This is the housing of a tyre valve connector that locks with a thumb lever.

Datum: the mouth's outer face, in mm along the axis. A car valve, 7.7 across, enters there, often without being seen. Inside follow a rubber seal, 12.4 across, which must be held back at 1.3, and a sliding insert, 11.9 across, which squeezes it. The insert's hose stub, 5 thick, leaves sideways, with its axis moving between 10.2 and 11.2. The lever turns on a 3 mm cross pin at 19.8. It is 4.6 wide, folds down on the hose's side, and has a hub 10.4 long on the pin. Seal, insert and lever are loaded from the end away from the mouth.

The pin takes the rubber's squeeze plus up to 85 N from air at 7 bar. A chain of 1 mm wire needs an eye opposite the hose. It is handled with wet hands and dropped on the ground. Make 200,000 a year.

Bore, side slot and chain eye in one small, strong piece point to zinc die casting, nickel plated. One slide forms bore and slot together, and another the mouth.

The mouth is 8.2 mm wide, with a short funnel that opens to 9.6 mm and finds the valve. Its lip holds the seal back at 1.3 mm.

Behind the lip the bore is 12.2 mm, so it grips the seal lightly. It widens to 13 mm at the open end, which gives draft for the slide and play for the insert. With 15 mm outside, the wall there is 1 mm. Round the mouth, where the rubber presses outward, the shell swells to 17 mm.

The slot is 5.4 mm wide and runs from 7 mm out through the open end. It lets the hose stub slide in and move, and the lever fold down. The cross hole for the pin goes through both walls, and a flat eye with a 2.6 mm hole takes the chain.

The part in CadQuery (millimetres):

```python
"""Chuck shell."""

import cadquery as cq


def outline(corners):
    """A face through corners (u, v) or (u, v, radius)."""
    points = [c[:2] for c in corners]
    face = cq.Sketch().polygon(points + points[:1])
    for c in corners:
        if c[2:]:
            face = face.reset().vertices(cq.NearestToPointSelector((c[0], c[1], 0))).fillet(c[2])
    return face.reset()


def revolved(corners):
    """A body of revolution about z, through corners (r, z) or (r, z, radius)."""
    return cq.Workplane("XZ").placeSketch(outline(corners)).revolve(360, (0, 0, 0), (0, 1, 0))


SHELL_D, SHELL_L, SHELL_BULGE, SHELL_LIP, SHELL_MOUTH, SLOT_W, SLOT_Z = 15, 25, 17, 1.3, 8.2, 5.4, 7
SHELL_BORE, SHELL_TOP_BORE, MOUTH_LEAD, LUG, LUG_HOLE = 12.2, 13, 0.7, (8.8, 22.4), 2.6
CAM_Z = 19.8
CAM_PIN = 3


def shell_core():
    """The shell's bore, and the slot for barb and thumb lever."""
    top = SHELL_L + 25
    slot = (
        cq.Workplane("YZ")
        .placeSketch(outline([(-SLOT_W / 2, SLOT_Z, 2.5), (SLOT_W / 2, SLOT_Z, 2.5), (SLOT_W / 2 + 0.7, top), (-SLOT_W / 2 - 0.7, top)]))
        .extrude(-(SHELL_BULGE / 2 + 2))
    )
    bore = revolved([(0, MOUTH_LEAD), (SHELL_MOUTH / 2, MOUTH_LEAD), (SHELL_MOUTH / 2 + 0.05, SHELL_LIP), (SHELL_BORE / 2, SHELL_LIP, 0.4), (SHELL_TOP_BORE / 2, SHELL_L), (SHELL_TOP_BORE / 2 + 0.4, top), (0, top)])
    return bore.union(slot)


def shell_mouth():
    """The funnel that finds the valve."""
    return cq.Workplane(obj=cq.Solid.makeCone(SHELL_MOUTH / 2 + MOUTH_LEAD, SHELL_MOUTH / 2, MOUTH_LEAD))


r = SHELL_D / 2
body = revolved([(0, 0), (SHELL_BULGE / 2, 0, 2), (SHELL_BULGE / 2, 3.6, 1.5), (r, 4.8, 1), (r, SHELL_L, 0.4), (0, SHELL_L)])

# the chain's eye
eye = (
    cq.Workplane("XZ")
    .moveTo(LUG[0] - 2, LUG[1])
    .slot2D(4 + LUG_HOLE + 2.4, LUG_HOLE + 2.4)
    .moveTo(*LUG)
    .circle(LUG_HOLE / 2)
    .extrude(0.6, both=True)
)

cam_hole = (
    cq.Workplane("XZ", origin=(0, 0, CAM_Z))
    .circle(CAM_PIN / 2 + 0.08)
    .extrude(SHELL_D, both=True)
)

result = body.union(eye).cut(shell_core()).cut(shell_mouth()).cut(cam_hole)
```
